The collar joins a prosthetic palm to its wrist plate and carries the wrist's hinge. Datum: centre of its rear face; x forward, y across, z up.

- Rear: a 40 mm round plate, held by two M3 screws at y = ±15.8, z = 0.
- Front: the palm's 40 mm round face at x = 12.5. It tilts upward 8°, its top edge going back, about a 3 × 24 mm cross pin at x 8.5, z 13.5. Its 10 mm wide tongue reaches 3.3 mm below and 4.4 mm behind the pin.
- A spring cup enters from behind: 10.2 mm across, with a 12.4 × 1 mm flange, its mouth at x 2, z −11.3, pointing 2.2° upward. It pushes forward with up to 206 N.
- Keep clear for moving parts: y ±12, z −8 to 5, from x = 1, with the lower limit sloping from z −8 at x = 6 to −12 at the front face; and two toothed hubs, y 5 to 16 each side, 11 mm in radius below their axis at x 18, z 1.5.
- Loads: 210 N on the pin, 200 N on the front face's lower edge.
- Wet use; 5,000 yearly.

Nearly everything here runs along the forearm, so I mould the collar in that direction from glass-filled nylon. Only the cross pin's hole needs slides, one from each side.

The outside is a 40 mm ring, 12.5 mm long, with a 3 mm wall. Its front edge opens out inside by 1.3 mm, because the toothed hubs' corners reach further out than the bore.

At the top, two lugs leave a notch of 10.4 mm for the tongue. They carry the pin over about 13.6 mm in all, so 210 N presses at 210 / (3 × 13.6) = 5 MPa. The front face above the pin leans back by 11 degrees, so the palm can tilt its 8 without touching. The lugs are cored from behind to avoid thick sections.

Below, a wall 4 mm thick with a 6 mm deep boss holds the spring cup. A counterbore from behind takes its flange, so the spring's push goes straight into the wall. Two 7 mm bosses hold threaded inserts for the screws.

CAD program (CadQuery, mm):

```python
"""Collar."""

import math
import cadquery as cq

DRAFT = 1
WALL = 3
WRIST_R = 20
SEAM_X = 12.5
FINGER_W = 10
SLOT_IN = FINGER_W / 2
WRIST_AXIS = (8.5, 13.5)
PAWL_AXIS = (24.5, -11.5)
WRIST_TILT = 8
PLAY = 0.2
SIDE_PLAY = 0.2
TONGUE_R = 3.3
TONGUE_BACK = 4.4
WRIST_PIN_D = 3
NOTCH_X = WRIST_AXIS[0] - TONGUE_BACK
SEAM_RELIEF = WRIST_TILT + 3
COLLAR_LEAD_IN = (1.3, 3.5)  # deep and long: it clears the toothed hubs' corners
PLATE_SCREW_Y, INSERT_D, INSERT_L, INSERT_BOSS_D, INSERT_BOSS_L = 15.8, 4, 4, 7, 6.8
WELL, WELL_SLOPE = (2, PAWL_AXIS[1] + 0.2), 2.2  # the cup's mouth (x, z), and its upward slope in degrees
WELL_D = 10.2
WELL_FLANGE_D = 12.4
WELL_FLANGE_T = 1
WELL_WALL_T = 4
WELL_WALL_TOP = -8.3
WELL_BOSS_D = 16
WELL_BOSS_L = 6


def polar(radius, angle, about=(0, 0)):
    return about[0] + radius * math.cos(math.radians(angle)), about[1] + radius * math.sin(math.radians(angle))


def along(offset, slope, run, about=(0, 0)):
    """A point on the line of that slope which passes "about" at that offset."""
    return polar(run, slope, polar(offset, slope + 90, about))


def frustum(plane, r1, r2, length):
    """A round solid that goes from radius r1 on the plane to r2 at that length."""
    return cq.Workplane(plane).circle(r1).workplane(offset=length).circle(r2).loft(ruled=True)


def disc_prism(centre, d, start, end, draft=DRAFT):
    """A disc at (y, z) drawn along x from start to end, narrowing by the draft."""
    narrower = abs(end - start) * math.tan(math.radians(draft))
    plane = cq.Plane.named("YZ", (start, centre[0], centre[1]))
    return frustum(plane, d / 2, d / 2 - narrower, end - start)


def rect_prism(width, bottom, top, start, end, draft=DRAFT):
    """A rectangle centred in y, drawn along x from start to end, narrowing by the draft."""
    narrower = abs(end - start) * math.tan(math.radians(draft))
    height = top - bottom
    return (
        cq.Workplane("YZ", origin=(start, 0, (bottom + top) / 2))
        .rect(width, height)
        .workplane(offset=end - start)
        .rect(width - 2 * narrower, height - 2 * narrower)
        .loft(ruled=True)
    )


def collar_bore():
    """The collar's inside as seen from the front, less lugs, screw bosses and the wall that seats the spring cup."""
    notch, (deep, long), r = SLOT_IN + SIDE_PLAY, COLLAR_LEAD_IN, WRIST_R - WALL
    bore = disc_prism((0, 0), 2 * r, SEAM_X, 0, 0.6 * DRAFT)
    bore = bore.union(frustum(cq.Plane.named("YZ", (SEAM_X, 0, 0)), r + deep, r - deep, -2 * long))
    bore = bore.cut(rect_prism(50, WRIST_AXIS[1] - TONGUE_R, 25, SEAM_X, 0, -DRAFT))
    for y in (-PLATE_SCREW_Y, PLATE_SCREW_Y):
        bore = bore.cut(disc_prism((y, 0), INSERT_BOSS_D, INSERT_BOSS_L, 0, -DRAFT))
    well_boss = disc_prism((0, WELL[1]), WELL_BOSS_D, 0, WELL_BOSS_L).intersect(
        rect_prism(50, -25, WELL_WALL_TOP, 0, WELL_BOSS_L)
    )
    return (
        bore.cut(rect_prism(50, -25, WELL_WALL_TOP, 0, WELL_WALL_T))
        .cut(well_boss)
        .union(disc_prism((0, WELL[1]), WELL_D + PLAY, 0, WELL_BOSS_L, -WELL_SLOPE))
        .union(rect_prism(2 * notch, 8, 25, NOTCH_X, SEAM_X, -0.6 * DRAFT))  # for the tongue
    )


def well_seat():
    """The counterbore for the spring cup's flange."""
    r = (WELL_FLANGE_D + PLAY) / 2
    ax, az = polar(1, WELL_SLOPE)
    x, z = polar(-WELL[0] - 1, WELL_SLOPE, WELL)
    plane = cq.Plane(origin=(x, 0, z), xDir=(0, 1, 0), normal=(ax, 0, az))
    return frustum(plane, r + 0.25, r, WELL[0] + 1 + WELL_FLANGE_T)


def lug_pocket():
    """Cores the collar behind its lugs."""
    return disc_prism((0, 0), 2 * (WRIST_R - WALL + PLAY), 0, NOTCH_X).intersect(rect_prism(50, 9, 25, 0, NOTCH_X))


def insert_holes():
    return (
        cq.Workplane("YZ")
        .pushPoints([(-PLATE_SCREW_Y, 0), (PLATE_SCREW_Y, 0)])
        .circle(INSERT_D / 2)
        .extrude(INSERT_L + 1.6)
    )


def wrist_relief():
    """The wedge into which the palm's rear face tilts."""
    corner = [along(-(SEAM_X - WRIST_AXIS[0]), 90 + SEAM_RELIEF, run, WRIST_AXIS) for run in (-3, 10)]
    return (
        cq.Workplane("XZ")
        .polyline([*corner, (SEAM_X + 2, corner[1][1]), (SEAM_X + 2, corner[0][1])])
        .close()
        .extrude(25, both=True)
    )


def wrist_pin_hole():
    return cq.Workplane("XZ").pushPoints([WRIST_AXIS]).circle(WRIST_PIN_D / 2).extrude(25, both=True)


def collar_form():
    return disc_prism((0, 0), 2 * WRIST_R, SEAM_X, 0, 0.6 * DRAFT)


def make_collar():
    return (
        collar_form()
        .cut(collar_bore())
        .cut(lug_pocket())
        .cut(insert_holes())
        .cut(well_seat())
        .cut(wrist_relief())
        .cut(wrist_pin_hole())
    )


result = make_collar()
```
